On top of a telescopic arm's sliding profile sits a part that closes it and, if the arm overruns downward, lands on a shock absorber. The profile is a 6063 tube 30 wide and 68 deep, with end walls 15 thick at the front and 10 at the rear that can take threads. From the profile's outer face and front, the absorber's axis lies 35.5 outward and 40 back; its cap is 14 mm across. It takes up to 59 J in 15 mm of stroke, a mean of 3.9 kN. Nothing may stand past the profile's inner face, where the next stage slides. 120 are needed each year.

The landing force acts well outside the profile, so the part is a lever as much as a lid. It is one flat plate of 6061-T6, 15 thick, cut by laser: a lid flush with the inner face, and a toe 28 wide that reaches 41 mm out over the absorber. At the toe's root 3,930 N × 35.5 mm is 140 N m. Over 28 × 15²/6 = 1,050 mm³ that makes 133 MPa, about half of yield. Radii of 6 mm ease the corners there.

Two M5 × 25 screws go into the profile's thick end walls. They are the weak spot. The plate pries about its inner edge, 65.5 mm from the load and only 15 mm from the screws, so together they take 3,930 × 65.5/15 = 17.2 kN, of which the rear one, nearer the load, takes 10 kN. They have to be class 12.9, which is good for 13.8 kN, and should be replaced after a hard landing.

CAD program (build123d, mm):

```python
"""Runner stage cap.

The origin lies in the middle of the next stage, 1120 below the profile's top. The profile's outer face is at x = -93, with outward toward -x, and its front at y = -40.
"""

import math
from itertools import product as combinations
from typing import NamedTuple
from build123d import *

UP = (0, 0, 1)
RIGHT = (1, 0, 0)
REAR = (0, 1, 0)
PITCH = {3: 0.5, 4: 0.7, 5: 0.8, 6: 1, 8: 1.25, 10: 1.5, 14: 2}  # ISO 261
CORE = {3: 2.5, 4: 3.3, 5: 4.2, 6: 5, 8: 6.8, 10: 8.5, 14: 12}
CLEARANCE = {3: 3.4, 4: 4.5, 5: 5.5, 6: 6.6, 8: 9, 10: 11, 14: 15.5}  # ISO 273
CLINCH_NUT = {4: (5.4, 7.9), 5: (6.4, 8.7)}  # hole in the sheet, body
SUNK_HEAD = 2.24  # ISO 10642, in diameters
SHEET = 2


class Guide(NamedTuple):
    """Profile rail and ball block to ISO 12090; rail_hole is the catalogue's hole for the rail's screws."""
    size: int
    rail_w: float
    rail_h: float
    height: float
    block_w: float
    block_l: float
    body_l: float
    gap: float
    across: float
    along: float
    block_screw: int
    block_thread: float
    rail_screw: int
    rail_screw_l: int
    rail_hole: float
    pocket_d: float
    pocket_h: float
    rail_kg_m: float
    block_g: int
    pitch: int = 60


GUIDE_15 = Guide(15, 15, 15, 28, 34, 61, 39, 4.3, 26, 26, 4, 6, 4, 16, 4.5, 7.5, 5.3, 1.45, 180)


class Drive(NamedTuple):
    """High-inertia servo motor with a 60 or 80 flange on a planetary reducer of size AE070 or AE090, with a DIN 6885 key.

    Heights count from the reducer's face. brake is the holding torque; rpm is the axis's top speed, of the motor's 5000.
    """
    watts: int
    torque: float
    frame: int
    motor_l: int
    motor_pilot: int
    motor_circle: int
    motor_shaft: int
    brake: float
    rpm: int
    ratio: int
    reducer_d: int
    reducer_l: int
    pilot: int
    bolt_circle: int
    screw: int
    shaft: int
    key: int
    shoulder: int
    shaft_l: int
    end_screw: int
    teeth_z: tuple
    motor_g: int
    reducer_g: int
    head: str = "Cap"

    @property
    def rotor_r(self):
        return 0.3 * self.frame

    @property
    def wheel_l(self):  # from the shaft's shoulder to the end washer
        return self.teeth_z[1] - self.shoulder


CROSS_DRIVE = Drive(watts=400, torque=1.3, frame=60, motor_l=115, motor_pilot=50, motor_circle=70, motor_shaft=14, brake=0, rpm=3600, motor_g=1300,
                    ratio=6, reducer_d=70, reducer_l=70, pilot=52, bolt_circle=62, screw=5, reducer_g=1400,
                    shaft=16, key=5, shoulder=8, shaft_l=36, end_screw=5, teeth_z=(18, 45), head="Button")
RUNNER_DRIVE = CROSS_DRIVE._replace(motor_l=150, brake=1.6, rpm=4500, ratio=8, teeth_z=(22, 44), motor_g=1800, head="Cap")


class Gearing(NamedTuple):
    """Pinion and square rack, 20 degree pressure angle."""
    module: float
    teeth: int
    rack: int
    rack_screw: int
    rack_screw_l: int

    @property
    def radius(self):
        return self.module * self.teeth / 2

    @property
    def step(self):
        return self.module * math.pi


RUNNER_GEARING = Gearing(1.5, 22, 17, 4, 20)
RACK_SCREW_IN = 6
IDLER_OFFSET = 18
BELT_STANDOFF = 32  # from the face that carries the idler plate to the middle of the belt


class Chain(NamedTuple):
    """Cable chain: outer radius of its loop, and the lengths of its fixed and its moving run."""
    width: float
    height: float
    radius: float
    link: float
    fixed_run: float
    moving_run: float
    moving_seat: str  # the side of the last link that is screwed down
    screw_l: int = 6


CROSS_STROKE = 775
RAIL_COVER_TOP = 182
PLATE_T = 15
REAR_GAP = 9
STAGE_NOSE_WALL = 15
STAGE_NOSE_ROW = 6
STAGE_CAP_T = 15
STAGE_TOE_W = 28
ARM_CHAIN = Chain(75, 35, 138, 46, 675, 85, "outer")


class Arm(NamedTuple):
    """A carriage with its telescopic arm: the first stage runs on the upright, the second on the first."""
    name: str
    y: float
    turn: float
    cross: tuple
    stroke: float
    guide: Guide
    drive: Drive
    gearing: Gearing
    motor_z: float
    outer_blocks: tuple
    first_w: float
    first_y: tuple
    first_top: float
    first_wall: float
    rail_y: float
    second_w: float
    second_d: float
    second_z: tuple
    end_screw: int
    hose_out_z: float
    pulley_y: float
    idler_y: float
    chain: Chain
    tall_chain: Chain
    cover_y: float

    @property
    def inner(self):  # the first stage's face toward the second
        return -self.second_w / 2 - self.guide.height

    @property
    def outer(self):
        return self.inner - self.first_w

    @property
    def upright(self):  # the upright's face toward the first stage
        return self.outer - self.guide.height

    @property
    def rear(self):  # the rear edge of deck and upright
        return self.first_y[1] + REAR_GAP

    @property
    def rear_top(self):  # of the rear plate
        return self.outer_blocks[1] + 15

    @property
    def sensor_z(self):
        return self.motor_z - self.drive.reducer_d / 2 - 30

    @property
    def back_wall(self):  # of the first stage, which takes one of the cap's screws
        return 2 * self.end_screw

    @property
    def idler_x(self):
        return self.outer + self.first_w / 2 + IDLER_OFFSET

    @property
    def belt_y(self):
        return self.first_y[0] - BELT_STANDOFF

    @property
    def pitch_y(self):  # the rack's pitch line
        return self.first_y[0] + STAGE_NOSE_ROW + RACK_SCREW_IN - self.gearing.rack + self.gearing.module

    @property
    def junction_z(self):  # the floor on which the crosswise chain ends
        return RAIL_COVER_TOP + 2 * self.chain.radius - self.chain.height

    @property
    def side(self):  # the member along which its belt runs
        return -1 if self.turn else 1

    @property
    def cross_body(self):
        return f"{self.name.lower()} cross"

    @property
    def first_body(self):
        return f"{self.name.lower()} lift"

    @property
    def second_body(self):
        return f"{self.name.lower()} telescope"


RUNNER = Arm(name="Runner", y=-320, turn=180, cross=(110 - CROSS_STROKE, 110), stroke=1250, guide=GUIDE_15, drive=RUNNER_DRIVE, gearing=RUNNER_GEARING,
             motor_z=305, outer_blocks=(120, 290), first_w=30, first_y=(-40, 28), first_top=1120, first_wall=6, rail_y=0,
             second_w=70, second_d=40, second_z=(-65, 1103), end_screw=5, hose_out_z=10, pulley_y=420, idler_y=-1010,
             chain=Chain(76, 40, 105, 46, 805, 380, "inner"), tall_chain=ARM_CHAIN._replace(radius=128), cover_y=-1420)


def level(z=0):
    """Sketch plane (x, y); it extrudes upward."""
    return Plane.XY.offset(z)


def aim(at, z, x=None):
    """The place of a piece whose origin lies at a point, with its z and x along the given ways."""
    return Location(Plane(at, x or (REAR if abs(Vector(z).X) > 0.5 else RIGHT), z))


def point(place, *at):
    return (place * Pos(*at)).position


def heading(place, way):
    return point(place, *way) - place.position


def grid(*axes):
    """All points whose coordinates are taken from the given numbers or lists."""
    return list(combinations(*(axis if isinstance(axis, (tuple, list, range)) else (axis,) for axis in axes)))


def about(middle, offsets):
    return [middle + offset for offset in offsets]


def both(size):
    return (-size, size)


def outline(plane, corners):
    """A polygon; a third number rounds that corner."""
    with BuildSketch(plane) as sketch:
        Polygon(*(corner[:2] for corner in corners), align=None)
        for a, b, radius in (corner for corner in corners if len(corner) > 2 and corner[2]):
            fillet(sketch.vertices().sort_by_distance((a, b, 0))[0], radius)
    return sketch.sketch


def tapped_hole(size, depth):
    """A thread of that depth, drilled two pitches deeper."""
    core, end = CORE[size] / 2, depth + 2 * PITCH[size]
    section = [(0, 0), (size / 2, 0), (size / 2, -depth), (core, -depth), (core, -end), (0, -end - core / math.tan(math.radians(59)))]
    return Solid.revolve(Face(Wire.make_polygon([(r, 0, z) for r, z in section])), 360, Axis.Z)


class Bolts(NamedTuple):
    """A screwed joint: the heads bear at spots and face along way; the thread takes hold grip further in."""
    way: tuple
    spots: list
    size: int
    length: int
    grip: float
    head: str = "Cap"

    def places(self, inward=0):
        return [aim(spot, self.way) * Pos(0, 0, -inward) for spot in self.spots]

    def moved(self, place):
        return self._replace(way=tuple(heading(place, self.way)), spots=[tuple(point(place, *spot)) for spot in self.spots])

    def holes(self, diameter=None):
        """The holes through what the screws clamp."""
        radius = (diameter or CLEARANCE[self.size]) / 2
        cutter = Solid.make_cylinder(radius, self.grip, Plane((0, 0, -self.grip)))
        if self.head == "Sunk":
            rim = SUNK_HEAD * self.size / 2
            cutter = cutter.fuse(Solid.make_cone(radius, rim, rim - radius, Plane((0, 0, radius - rim))))
        return [place * cutter for place in self.places()]

    def pockets(self, diameter, height):
        """Counterbores or access holes over the heads."""
        return [place * Solid.make_cylinder(diameter / 2, height) for place in self.places()]

    def threads(self, through=0):
        """The tapped holes, two pitches longer than the screws reach, or through a wall of that thickness."""
        return [place * tapped_hole(self.size, max(through, self.length - self.grip) + 2 * PITCH[self.size]) for place in self.places(self.grip)]

    def clinch_holes(self):
        return self.seats(CLINCH_NUT[self.size][0], SHEET)

    def seats(self, diameter, depth):
        """Plain holes beyond the grip, for clinch nuts, stand-offs or screws with nuts."""
        return [place * Solid.make_cylinder(diameter / 2, depth) for place in self.places(self.grip + depth)]


def cap_bolts(arm):
    spots = grid(arm.outer + arm.first_w / 2, (arm.first_y[0] + STAGE_NOSE_WALL / 2, arm.first_y[1] - arm.back_wall / 2), arm.first_top + STAGE_CAP_T)
    return Bolts(UP, spots, arm.end_screw, 5 * arm.end_screw, STAGE_CAP_T)


CUT = Mode.SUBTRACT
arm = RUNNER

(near, far), toe, (heel, shin) = arm.first_y, arm.upright - PLATE_T + 2, about(arm.rail_y, both(STAGE_TOE_W / 2))
with BuildPart() as part:
    extrude(outline(level(arm.first_top), [(arm.inner, near, 2), (arm.inner, far + 2, 2), (arm.outer, far + 2, 2), (arm.outer, shin, 6), (toe, shin, 4), (toe, heel, 4),
                                           (arm.outer, heel, 6), (arm.outer, near, 2)]), STAGE_CAP_T)
    add(cap_bolts(arm).holes(), mode=CUT)

result = part.part
```
